A folded rear arm of a spraying drone swings forward beside the front leg, and needs a stop there before it strikes anything else. The leg is a 20 mm tube. Take a point on its axis as datum, with z up the leg. The arm, a 35 mm tube, passes fore and aft on the outer side; when it is fully folded its axis is 53.6 mm from the leg's axis and 1 mm above the datum. The leg has a 3.2 mm hole through it, fore and aft, 9 mm below the datum. Shaken at 2 g in a van, the arm pushes toward the leg with up to 65 N. It gets dirty and is hosed down. 40,000 a year are needed.

The arm's side comes to 53.6 − 17.5 = 36 mm from the leg's axis, so a tongue that ends at 36 mm stops it. The push runs along the tongue and straight into the leg, which makes 65 N easy for glass-filled nylon, and plastic does not scar the arm's paint as metal would.

The tongue is 18 mm wide and 3.2 mm thick, with rounded corners. Two ribs 2.4 mm thick run under it, so that it does not snap if someone leans on it.

It grows from a collar 16 mm high and 27 mm across. The bore closes from 20.4 to 20.1 mm, which releases the core and still sits close on the leg. A single M3 bolt through collar and leg fixes both height and direction. Its hole is drilled after moulding, since it lies across the mould's opening.

The part in CadQuery (millimetres):

```python
"""Arm rest. A collar on the front leg, along z, with the shelf that stops the folded rear arm."""

import cadquery as cq

DRAFT = 1.0
PIN_DRAFT = 0.55
LEG_D = 20

drilled = True

shelf = cq.Sketch().rect(32, 18).vertices().fillet(5)

rest = (
    cq.Workplane("XY")
    .circle((LEG_D + 7) / 2)
    .extrude(-16, taper=DRAFT)
    .union(cq.Workplane("XY", origin=(20, 0, 0)).placeSketch(shelf).extrude(-3.2, taper=DRAFT))
)
for y in (-6, 6):
    rest = rest.union(cq.Workplane("XY", origin=(21, y, -3)).rect(26, 2.4).extrude(-6, taper=DRAFT))
rest = rest.cut(cq.Workplane("XY").circle((LEG_D + 0.4) / 2).extrude(-16, taper=PIN_DRAFT))
if drilled:
    rest = rest.cut(cq.Workplane("XZ", origin=(0, 0, -9)).circle(3.2 / 2).extrude(20, both=True))

result = rest
```
